A toothed pulley on a robot's 14 mm shaft has a flange on one side only, and the belt must be kept from walking off the other. The pulley is 16 mm long and 30.7 across its teeth; the belt's back runs at 34.1 mm diameter, and the shaft ends 0.5 mm inside the pulley's open face with an M5 thread in its centre. Only 6.5 mm is free between that face and a cover, screw head included, and 200 pulleys a year need this guard.

The open side needs a second flange that comes off, since the belt goes on from there. A flat washer does it: 35 mm outside, so it stands 0.45 mm above the belt's back, with a 5.5 mm hole for the M5 screw. The play in that hole can put it 0.25 mm off centre, which still leaves 0.2 mm on the low side.

Because the shaft ends 0.5 mm short, the screw presses the washer on the pulley and not on the shaft. The same screw therefore holds the pulley in place. But the washer bridges the 14 mm bore under a 9.5 mm head, and there it gives way at about 4 kN. The usual 5.5 N m for M5 pulls about 5.5 kN and would dish it toward the shaft, so the screw gets only 2 N m, about 2 kN, and thread lock.

A thickness of 1.5 mm with a button head of 2.75 takes 4.25 of the 6.5 mm. A socket cap head, 5 high, would use up all of it.

I cut it by laser from S235 sheet, tumble it so that no burr touches the belt, and zinc plate it.

The part in build123d (millimetres):

```python
"""Elbow pulley cap."""

import math
from collections import namedtuple
from build123d import *

CLEAR = {3: 3.4, 4: 4.5, 5: 5.5, 6: 6.6, 8: 9, 10: 11}


def outline(*corners):
    """A polygon as a face; a corner (x, y, r) is rounded."""
    points, runs = [Vector(c[0], c[1]) for c in corners], []
    for k, corner in enumerate(corners):
        here = points[k]
        if len(corner) < 3 or not corner[2]:
            runs.append((here,))
            continue
        back, ahead = (points[k - 1] - here).normalized(), (points[(k + 1) % len(points)] - here).normalized()
        half, r = math.acos(back.dot(ahead)) / 2, corner[2]
        runs.append((here + back * (r / math.tan(half)), here + (back + ahead).normalized() * (r / math.sin(half) - r), here + ahead * (r / math.tan(half))))
    edges = []
    for run, following in zip(runs, runs[1:] + runs[:1]):
        if len(run) == 3:
            edges.append(Edge.make_three_point_arc(*run))
        if (run[-1] - following[0]).length > 1e-6:
            edges.append(Edge.make_line(run[-1], following[0]))
    face = Face(Wire(edges))
    return face if face.normal_at().Z > 0 else -face


def turned(profile, at=(0, 0), on=Plane.XY):
    """A profile of (diameter, z) corners, revolved."""
    section = Plane.XZ * outline(*[(c[0] / 2, *c[1:]) for c in profile])
    return on * Solid.revolve(section, 360, Axis.Z).moved(Location((*at, 0)))


Servo = namedtuple("Servo", "side corner flange stator brake_d brake encoder_d length pilot circle m collar collar_l shaft shaft_l key key_top end_m rotor socket")
SERVO_200 = Servo(60, 7, 7, 45, 56, 73, 48, 95, 50, 70, 4, 15, 14, 14, 29.5, 5, 9, 5, 31, (0, 35, 45, 55))
Pulley = namedtuple("Pulley", "teeth tip root depth crest hub hub_l flange flange_t length servo centres belt_w belt_t")
PULLEY_5M = Pulley(20, 30.7, 1.56, 2.16, 0.48, 17.8, 4, 35, 1.5, 16, SERVO_200, 130, 9, 1.7)  # HTD 360-5M-9
CAP_T = 1.5
inner = CLEAR[SERVO_200.end_m]
outer = PULLEY_5M.flange
height = CAP_T

with BuildPart() as p:
    add(turned([(inner, 0), (outer, 0), (outer, height), (inner, height)]))

result = p.part
```
